- Purpose: holds the shaft seal in the nose of a hydraulic motor, so that the seal can be changed from the shaft end with nothing else opened.
- Datum: the housing shoulder that the carrier rests on; forward is out of the motor.
- Housing: 115 mm bore, shoulder 2.5 mm wide. A circlip holds the carrier with its face at 12 mm.
- Lip seal: 50 x 72 x 8, pressed in, its lip towards the oil.
- Shaft: 50 mm diameter, turning at up to 4,000 rpm.
- Behind the datum: an 80 mm nut turns with the shaft, 1.25 mm away.
- Oil at up to 5 bar behind, the gearbox's spline room in front.
- 3,000 a year.

The oil pushes the carrier out with 0.5 MPa on the ring between 115 and 50 mm, about 4.2 kN, and the circlip takes it. C45 steel carries that easily. The ring is turned and then phosphated against rust.

It is 12 mm thick, to fill the gap between shoulder and circlip, and 114.92 mm across, so it slides out by hand force. An O-ring in a groove 3.2 mm wide and 2 mm deep seals the outside.

The 72 mm seal seat opens towards the oil and is 8.5 mm deep. In front of it stands a lip 3.5 mm thick with a 56 mm hole, so pressure pushes the seal against metal and not out of its seat.

Two blind M6 holes, 45 mm from the axis, take puller screws. They lie between the seal seat and the O-ring groove and do not break through, so they cannot leak.

The model, in FreeCAD:

```python
"""Seal carrier."""

import FreeCAD as App
import Part
from FreeCAD import Vector

PLAY = 0.04
SEAL_OD = 72
CARRIER_D = 115
CARRIER_THICK = 12
CARRIER_LIP = 3.5
CARRIER_HOLE = 56
PULLER_X = 45
GROOVE_WIDTH = 3.2
GROOVE_DEPTH = 2
COARSE = {6: 1, 8: 1.25, 12: 1.75, 14: 2, 16: 2}


def tapped(mouths, tap, tap_depth, depth):
    """Holes that run down -z from their mouths."""
    return dict(mouths=mouths, d=round(tap - COARSE[tap], 1), depth=depth, tap=tap, tap_depth=tap_depth)


PULLER_HOLES = tapped([Vector(x, 0, CARRIER_THICK) for x in (-PULLER_X, PULLER_X)], 6, 7.5, 9.5)


def drill(part, *holes):
    """Cuts holes and threads in the part."""
    cutters = []
    for h in holes:
        for mouth in h["mouths"]:
            for d, depth in ((h["d"], h["depth"]), (h["tap"], h["tap_depth"])):
                cutters.append(Part.makeCylinder(d / 2, depth + 1, mouth - Vector(0, 0, depth)))
    return part.cut(cutters[0].multiFuse(cutters[1:]))


def half_section(*points):
    """A face to revolve about z, through (r, z)."""
    corners = [Vector(r, 0, z) for r, z in points]
    return Part.Face(Part.makePolygon(corners + corners[:1]))


CARRIER_R, SEAL_FLOOR = (CARRIER_D - 2 * PLAY) / 2, CARRIER_THICK - CARRIER_LIP
CARRIER_PROFILE = [(CARRIER_R - 0.5, 0), (CARRIER_R, 0.5), (CARRIER_R, CARRIER_THICK)]
CARRIER_BORE = [(SEAL_OD / 2 + 0.3, 0), (SEAL_OD / 2, 1), (SEAL_OD / 2, SEAL_FLOOR), (CARRIER_HOLE / 2, SEAL_FLOOR), (CARRIER_HOLE / 2, CARRIER_THICK)]


def make_ring(bore, od, height):
    return Part.makeCylinder(od / 2, height).cut(Part.makeCylinder(bore / 2, height))


carrier = half_section(*CARRIER_PROFILE, *CARRIER_BORE[::-1]).revolve(Vector(0, 0, 0), Vector(0, 0, 1), 360)
groove = make_ring(CARRIER_D - 2 * GROOVE_DEPTH, CARRIER_D, GROOVE_WIDTH)
carrier = carrier.cut(groove.translated(Vector(0, 0, (CARRIER_THICK - GROOVE_WIDTH) / 2)))
carrier = drill(carrier, PULLER_HOLES)

result = carrier.removeSplitter()
Part.show(result)
```
